Upper deck of a motor overload relay: carries five terminals, the trip switch and the controls.

- Datum (x, y, z in mm): mid-width, front face, relay underside.
- Main housing: opening 42.8 wide at z 41.5. Ledges at x −12.5 and 9, y 19.5 and 45, undersides z 31.5.
- Terminals: x 0, ±8.7, ±17.4; y 24.5, z 46; 1.2 N m.
- Contactor pins: 1.8 round at x −17.4, −8.7, 0; 1.6 round at 8.7; z 48.7. Steady them near y 57 against the clamps; this housing is lowered over them.
- Hold down from above: load terminals at x −17, −4.7, 7.6 and 17.5, y 13.5–14.5, tops z 36.5; the pins' lower runs in the main housing's rear wall at x −16.95, −6.15 and 4.65, y 48.8–50, tops z 39.9.
- Pass-through wires: 1.6 round, x 19.4, at z 39 and z 48.7.
- Driver: bar y 46.6–50.4, underside z 58.6, slides 3.1 left. Its arm, 7.75 wide, rests at x 7.05.
- Toggle support: x 9.2–13.7, 5.8 wide about y 44.2.
- Link pin: 1.5 round, x 14.2, z 38.5.
- Spring seats: (−17.6, 38.7, 61.7), (−6, 38.7, 58.2), (16, 36.3, 54.2).
- 690 V, live strips below; 200,000 a year.

PA6-GF30 V0, injection moulded with four side slides, puts the seats of the toggle, link, driver and contacts in one piece, so their distances come from one tool.

- **Layout:** the terminal cells fill the front. An open chamber behind them takes the toggle, contacts and driver from above.
- **Driver stops:** two barriers guide the bar. Their faces stand 10.85 mm apart where the 7.75 mm arm runs, which leaves the 3.1 mm throw.
- **Pin forks:** their slots open downward, because the housing comes down over the pins. For a 1.8 mm pin the mouth is 2.2 mm, and it narrows by 5° a side to steady the pin.
- **Clips:** four hooks reach 10 mm down inside the case, so they need no window in the outer wall beside live strips. Springing 0.5 mm strains them 1.5 × 1.2 × 0.5/10² = 0.9%.
- **Side play:** the body is 42.6 mm wide, 0.1 mm clear on each side. Crush ribs 0.15 mm high take this up.
- **Springs:** three slender posts carry the button and dial springs.

CAD program (FreeCAD, mm):

```python
"""Switch housing."""

import math

import FreeCAD as App
import Part
from FreeCAD import Vector

DRAFT, WALL, RIB, PLAY, GRIP, BARB = 0.55, 1.2, 1.0, 0.2, 0.06, 0.6
TOOTH = 0.15  # height of the crush ribs
SIDES = (-1, 1)
WIDTH, DEPTH = 45, 50
HALF, INNER = WIDTH / 2, 21.4
STEP_Z = 41.5
SEAM_Z = 45
RIM_Z = 61.5
TIER_Y = 13.5
BACK_Y = 61
CORNER_LINE_Y = 16.5
SEAM_Y, LAP_Y, LAP_Z = 31, (33.5, 41), 57.5  # two lapping walls would not fill beside the end cells, so the housings part behind them
STRIP_X = (20.3, 21.8)
EAR_Y = 60.5
TOP_WINDOW_X, TOP_WINDOW_W, TOP_WINDOW_Y, TOP_WINDOW_Z = 19.9, 2.4, (TIER_Y, TIER_Y + 1.6), (55.4, 57)
CLIP_Y, CLIP_W, LEDGE, CRUSH_Y = (19.5, 45), 2.4, 0.8, (20, 38)  # the housings clip together inside
PORT_X, PORT_Z = ((-HALF, -20.2), (3.3, 5.7)), (53, 54.6)
LOAD_PITCH, AUX_PITCH = 12.3, 8.7
LOAD_X = [-17 + k * LOAD_PITCH for k in range(3)] + [17.5]
AUX_X = [k * AUX_PITCH for k in range(-2, 3)]
LOAD_Y = 9.3
LOAD_Z = 28.5
AUX_Y, AUX_Z, AUX_ENTRY_Z = 24.5, 46, (46.8, 51.3)
CELL_W = 7.9
SEAT_H = 3
WELL_D, WELL_Z = 5.6, STEP_Z - 0.9  # closed floors under the upper screws
TERMINAL_T, TERMINAL_W, TERMINAL_Y, TERMINAL_H = 1, 6.2, (-5.2, 5.2), 8
LEG_W = 5
LEG_H = 3.5
KEEPER_W = 2
SCREW_D = 3
CLAMP_L = 6.4
BAY_X = ((-INNER, -11.6), (-10.6, -0.8), (0.2, 9.9), (10.9, INNER))
BAY_Y = (15.8, DEPTH - WALL)
DECK_Z = LOAD_Z + SEAT_H
POLE_PITCH = 10.8
POLE_X = [-17.4 + k * POLE_PITCH for k in range(3)]
BIMETAL_T = 0.9
PIN_D = 1.8
WIRE_D = 1.6
PIN_Z = 48.7
PIN_END = 72
EXIT_Z = 39
WIRE_X = 19.4
FORK_Y, FORK_Z = (56.3, 59), (46.6, 50.8)
APRON_X, APRON_Z = (-21.25, -20.3), (8, 36)  # aprons lap the seams beside L1, for 10 mm to the outside
DIAL_X = 16
DIAL_Y = 36.3
CAM_R, CAM_THROW, CAM_Z, DIAL_SPRING_Z = 2.8, 0.6, 51, (54.2, 60)  # calibrated to trip after 1.2 to 2.35 mm of strip travel
PIVOT_X = 14.2
LINK_Z = 38.5
LUG_T = 1.8
PIVOT_HOLE, LINK_PIN_Y, LINK_PIN_L = 1.6, 29.3, 12
LINK_W = 7.6
LINK_WEB = -2.25
LINK_SPRING_Z = 50
LEVER_W = 7.8
NECK_W = 4
FLOOR_Z, CHAMBER_Y = STEP_Z + WALL, (30.9, 50.5)
TOGGLE_X = 12.2
TOGGLE_Y = 44.2
SUPPORT_W = 5.8
SUPPORT_X = (-3, 1.5)
DRIVER_Y = (46.6, 50.4)
DRIVER_Z = 58.6
LEAF_T = 0.15
LEAF_X = 3.3
TIP_H = 0.6
TIP_Y = 46.3
CONTACT_GAP = 1.25
TAIL_W = 2.2
BARRIER_X, SHIELD_X, REST_X = 7.5, (17.6, 18.5), (-3.65, 3.4)
STOP_X = -17.6
RESET_X = -6
BUTTON_Y = 38.7
STOP_TOP, RESET_TOP, STROKE = 69, 66.5, 2.5
STEM_D, STEM_Z, POST_D, BUTTON_SPRING_L = 4.3, 55.5, 2.5, 5.8
CONE_D = 7.2
BORE_TOPS = ((STOP_X, STOP_TOP - 1.5), (RESET_X, RESET_TOP - 2.5))
LEAF_Y = AUX_Y + TERMINAL_Y[1]
NC_LEAF_X, NO_LEAF_X = AUX_X[0] + LEAF_X + LEAF_T, AUX_X[3] - LEAF_X - LEAF_T
NC_FIXED_X, NO_FIXED_X = NC_LEAF_X + 2 * TIP_H, NO_LEAF_X - 2 * TIP_H - CONTACT_GAP
TAIL_X = (NC_FIXED_X + 2 * TERMINAL_T + TAIL_W / 2, NO_FIXED_X - 2 * TERMINAL_T - TAIL_W / 2)
TRIP_STOP_X = RESET_X + STEM_D / 2 + 0.05
CLIP_X = [BAY_X[k][1] - LEDGE - PLAY / 2 for k in (0, 2)]
PIN_X = [x + (PIN_D - BIMETAL_T) / 2 for x in POLE_X]
LINK_SPRING_X = (BARRIER_X + WALL / 2 - 0.05, PIVOT_X + LINK_WEB)


def about(middle, size):
    return middle - size / 2, middle + size / 2


def pad(x, y, z, draft=DRAFT):
    """A block over the spans x, y and z, narrowing by the draft from z[0] to z[1]."""
    a, b, height = abs(x[1] - x[0]) / 2, abs(y[1] - y[0]) / 2, abs(z[1] - z[0])
    inset = height * math.tan(math.radians(draft))
    block = Part.makeWedge(-a, 0, -b, inset - b, inset - a, a, height, b, b - inset, a - inset)
    block.Placement = App.Placement(Vector(sum(x) / 2, sum(y) / 2, z[0]),
                                    App.Rotation(Vector(1, 0, 0), 90 if z[1] > z[0] else -90))
    return block


def boss(x, y, d, z, draft=DRAFT):
    """A round boss, narrowing by the draft from z[0] to z[1], with its seam at the front."""
    inset = abs(z[1] - z[0]) * math.tan(math.radians(draft))
    (low, r_low), (high, r_high) = sorted([(z[0], d / 2), (z[1], d / 2 - inset)])
    cone = Part.makeCone(r_low, r_high, high - low, Vector(x, y, low))
    return cone.rotated(Vector(x, y, 0), Vector(0, 0, 1), -90)


def prism(axis, span, corners):
    """An outline in the two other coordinates, extruded over a span of the axis."""
    start, length = min(span), max(span) - min(span)
    if axis == "x":
        points, way = [Vector(start, a, b) for a, b in corners], Vector(length, 0, 0)
    else:
        points, way = [Vector(a, start, b) for a, b in corners], Vector(0, length, 0)
    return Part.Face(Part.makePolygon(points + points[:1])).extrude(way)


def terminal_cell(x, y, z, front, sill, top, well):
    """A cell whose seats grip the terminal's leg and upright against the screw's torque, with room under it for the screw."""
    leg, back = (y + edge for edge in TERMINAL_Y)
    pockets = [pad(about(x, CELL_W), (front, back + PLAY), (top, z + SEAT_H))]
    for start, floor in ((front + PLAY, sill), (y - CLAMP_L / 2, z)):
        pockets.append(pad(about(x, CELL_W - 0.3), (start, y + CLAMP_L / 2 + PLAY), (z + SEAT_H, floor), 0))
    pockets.append(pad(about(x, TERMINAL_W - GRIP), (y, back), (z + SEAT_H, z), 0))
    for thick, deep in ((2 * TERMINAL_T, TERMINAL_T), (TERMINAL_T, LEG_H + 0.1)):
        pockets.append(pad(about(x, LEG_W - GRIP), (leg, leg + thick), (sill, z - deep), 0))
    pockets.append(boss(x, y, SCREW_D + TERMINAL_T + 2 * PLAY, (z, well)))
    return pockets


body, tail, back = INNER - 0.1, STRIP_X[0] - PLAY, CHAMBER_Y[1] + WALL
guide_top = DRIVER_Z + WALL + PLAY

housing = prism("x", (-tail, tail), [(TIER_Y, STEP_Z), (back - PLAY, STEP_Z), (back, RIM_Z - 1.5), (EAR_Y, RIM_Z - WALL), (EAR_Y, RIM_Z), (TIER_Y, RIM_Z)])
housing = housing.fuse(pad((-body, body), (TIER_Y, DEPTH - WALL - 0.3), (STEP_Z, RIM_Z), 0))
front_block = pad((-HALF, HALF), (TIER_Y, SEAM_Y - 0.1), (SEAM_Z + 0.1, RIM_Z), 0)
corners = [e for e in front_block.Edges if e.BoundBox.ZLength > 1 and e.CenterOfMass.y < TIER_Y + 0.1]
housing = housing.fuse(front_block.makeFillet(0.5, corners)).removeSplitter()
for x, y, z in ((body - 0.8, CHAMBER_Y[0], FLOOR_Z), (WIDTH, LAP_Y[0], LAP_Z), (WIDTH, LAP_Y[1], FLOOR_Z)):
    housing = housing.cut(pad((-x, x), (y, CHAMBER_Y[1] + 0.1), (RIM_Z, z)))
for x in AUX_X:
    housing = housing.cut(terminal_cell(x, AUX_Y, AUX_Z, TIER_Y + WALL, AUX_ENTRY_Z[0], RIM_Z, STEP_Z))
    housing = housing.fuse(boss(x, AUX_Y, WELL_D, (STEP_Z, WELL_Z)))
    housing = housing.cut(pad(about(x, CELL_W), TOP_WINDOW_Y, AUX_ENTRY_Z, 0))
housing = housing.removeSplitter()

# cored round the screw wells and the bar for the terminals' legs
core = pad(about(0, 2 * (body - RIB)), (TIER_Y + WALL, CHAMBER_Y[0] - WALL), (STEP_Z, AUX_Z - WALL))
for x in AUX_X:
    core = core.cut(boss(x, AUX_Y, 6.6, (AUX_Z - WALL, STEP_Z)))
core = core.cut(pad((-HALF, HALF), (AUX_Y + TERMINAL_Y[0] - WALL, AUX_Y - 2.4), (AUX_Z - WALL, STEP_Z)))
housing = housing.cut(core)

for x in PORT_X:
    housing = housing.cut(pad(x, TOP_WINDOW_Y, PORT_Z, 0))
for side in SIDES:
    housing = housing.cut(pad(about(side * TOP_WINDOW_X, TOP_WINDOW_W), TOP_WINDOW_Y, TOP_WINDOW_Z, 0))
    housing = housing.cut(pad(about(side * HALF, PLAY), about(CORNER_LINE_Y, 0.3), (SEAM_Z, RIM_Z), 0))
    for y in CRUSH_Y:  # crush ribs take up the side play
        housing = housing.fuse(prism("y", about(y, RIB), [(side * body, STEP_Z), (side * (body + TOOTH), FLOOR_Z), (side * body, FLOOR_Z + 0.5)]))

# Underneath: clips, an apron beside L1, and keepers on the load terminals and the pins
under = []
for x in CLIP_X:
    for y in CLIP_Y:
        clip = prism("y", about(y, CLIP_W), [(x - WALL, STEP_Z), (x, STEP_Z), (x, DECK_Z), (x + BARB, DECK_Z),
                                             (x + BARB, DECK_Z - 0.4), (x, DECK_Z - 1.6), (x - 0.9, DECK_Z - 1.6)])
        under.append(clip.common(pad((-HALF, HALF), about(y, CLIP_W), (STEP_Z, LOAD_Z))))
under.append(pad(APRON_X, (BAY_Y[0] + RIB, LAP_Y[1]), (STEP_Z, APRON_Z[1])))
for x in LOAD_X:
    under.append(pad(about(x, KEEPER_W), (TIER_Y, LOAD_Y + TERMINAL_Y[1]), (STEP_Z, LOAD_Z + TERMINAL_H)))
for x in PIN_X:
    under.append(pad(about(x, PIN_D - PLAY), (DEPTH - WALL, DEPTH), (STEP_Z, EXIT_Z + PIN_D / 2)))
housing = housing.fuse(under).removeSplitter()
for x, d in zip(AUX_X, (PIN_D, PIN_D, PIN_D, WIRE_D)):
    (near, far), (low, high), roof = FORK_Y, FORK_Z, PIN_Z + d / 2
    fork = prism("x", (-HALF, HALF), [(back - 0.5, roof), (near, roof), (near + 0.1, low), (far - 0.1, low), (far, high), (back - 0.5, high + RIB)])
    fork = fork.common(pad(about(x, d + 2 * WALL), (DEPTH, BACK_Y), (high + RIB, low)))
    fork = fork.cut(pad(about(x, d + 2 * PLAY), (DEPTH, BACK_Y), (low, roof), 5))
    housing = housing.fuse(fork)
housing = housing.removeSplitter()

# Ways for the leaves, the contact tails and the coil wire
wall = LEAF_Y - 0.5, CHAMBER_Y[0] + 1
for x in (AUX_X[0] + 0.4, AUX_X[3] - 0.4):
    housing = housing.cut(pad(about(x, 7), wall, (RIM_Z, AUX_Z + SEAT_H)))
for x in TAIL_X:
    housing = housing.cut(pad(about(x, TAIL_W + 0.6), wall, (RIM_Z, AUX_Z)))
    housing = housing.fuse(pad(about(x, TAIL_W + 2 * WALL), about(TIP_Y - 4, 1.5), (FLOOR_Z, AUX_Z + TERMINAL_T)))
    housing = housing.cut(pad(about(x, TAIL_W), about(TIP_Y - 4, 2), (AUX_Z, AUX_Z + TERMINAL_T), 0))
housing = housing.cut(pad(about(WIRE_X, WIRE_D + 0.5), wall, (RIM_Z, PIN_Z - WIRE_D / 2)))
housing = housing.cut(pad((WIRE_X - WIRE_D / 2 - 0.25, HALF), (DEPTH, PIN_END), (RIM_Z, PIN_Z - WIRE_D / 2)))

# Barriers, which guide and stop the driver
for x, front in (((TRIP_STOP_X - 1.1, TRIP_STOP_X + 0.15), 43), (about(BARRIER_X, WALL), 33)):
    housing = housing.fuse(pad(x, (front, back - 0.5), (FLOOR_Z, guide_top))).removeSplitter()
    housing = housing.cut(pad((x[0] - 1, x[1] + 1), (DRIVER_Y[0] - PLAY / 2, CHAMBER_Y[1] + 0.1), (guide_top, DRIVER_Z), 0))

# a rest bears the driver's arm under the reset cone, and its rib parts NC from NO
rest = pad(REST_X, about(BUTTON_Y, 1.6), (FLOOR_Z, DRIVER_Z))
rest = rest.fuse(pad((REST_X[0], REST_X[0] + WALL), (CHAMBER_Y[0] - 0.5, BUTTON_Y), (FLOOR_Z, STEM_Z))).removeSplitter()
rest = rest.cut(pad(about(TAIL_X[1], TAIL_W + 2 * PLAY), CHAMBER_Y, (DRIVER_Z, AUX_Z)))
rest = rest.cut(boss(RESET_X, BUTTON_Y, CONE_D - 0.5, (DRIVER_Z, DRIVER_Z - 1.5), 35))
housing = housing.fuse(rest)
for y, z in (((CHAMBER_Y[0], DEPTH - 2), EXIT_Z - 3), (about(TOGGLE_Y, LEVER_W), PIN_Z + 3)):  # shields along the pass-through wires
    housing = housing.fuse(pad(SHIELD_X, y, (FLOOR_Z, z)))
housing = housing.removeSplitter()

# Posts for the buttons and the dial
posts = []
for x, top in BORE_TOPS:
    posts.append(boss(x, BUTTON_Y, POST_D + 0.25, (FLOOR_Z, top - BUTTON_SPRING_L)))
    posts.append(pad(about(x, WALL), about(BUTTON_Y, STEM_D + 0.5), (FLOOR_Z, STEM_Z - STROKE)))
posts.append(pad(about(DIAL_X, WALL), (CHAMBER_Y[0], DIAL_Y + CAM_R), (FLOOR_Z, CAM_Z - PLAY)))
posts.append(pad(about(DIAL_X, 4.6), about(DIAL_Y, WALL), (FLOOR_Z, CAM_Z - PLAY)))
posts.append(boss(DIAL_X, DIAL_Y, POST_D + 0.25, (FLOOR_Z, DIAL_SPRING_Z[0])))
posts.append(pad(about(DIAL_X, RIB), (CHAMBER_Y[0] - 0.5, DIAL_Y - CAM_R - CAM_THROW - 0.15), (CAM_Z - PLAY, RIM_Z - RIB - PLAY)))
housing = housing.fuse(posts).removeSplitter()

# Cradle of the link spring, seat of the toggle support, lugs of the link
housing = housing.fuse(pad((BARRIER_X, BARRIER_X + 2.2), about(DIAL_Y, 5.4), (FLOOR_Z, LINK_SPRING_Z + 1)))
housing = housing.cut(pad((LINK_SPRING_X[0], PIVOT_X - 4), about(DIAL_Y, 3.2), (LINK_SPRING_Z + 1, LINK_SPRING_Z - 1.5), 0))
housing = housing.fuse(pad((BARRIER_X, TOGGLE_X + SUPPORT_X[1] + WALL), about(TOGGLE_Y, SUPPORT_W + 2 * WALL), (FLOOR_Z, FLOOR_Z + SEAT_H)))
housing = housing.removeSplitter()
housing = housing.cut(pad([TOGGLE_X + x for x in SUPPORT_X], about(TOGGLE_Y, SUPPORT_W - GRIP), (FLOOR_Z, FLOOR_Z + SEAT_H), 0))
housing = housing.cut(pad((TOGGLE_X + 1, SHIELD_X[0]), about(TOGGLE_Y, NECK_W + 0.6), (FLOOR_Z + SEAT_H, STEP_Z)))
housing = housing.cut(pad((TOGGLE_X - 1.8, PIVOT_X), about(TOGGLE_Y, 1.6), (FLOOR_Z, STEP_Z), 0))
housing = housing.cut(pad(about(PIVOT_X + LINK_WEB, 3), about(DIAL_Y, LINK_W - 2), (FLOOR_Z, STEP_Z), 0))
for side in SIDES:
    housing = housing.fuse(pad(about(PIVOT_X, 4.2), about(DIAL_Y + side * (LINK_W + LUG_T + PLAY) / 2, LUG_T), (STEP_Z, LINK_Z - 2)))
housing = housing.cut(Part.makeCylinder(PIVOT_HOLE / 2, LINK_PIN_L, Vector(PIVOT_X, LINK_PIN_Y, LINK_Z), Vector(0, 1, 0)))  # blind in the rear lug

result = housing.removeSplitter()
Part.show(result)
```
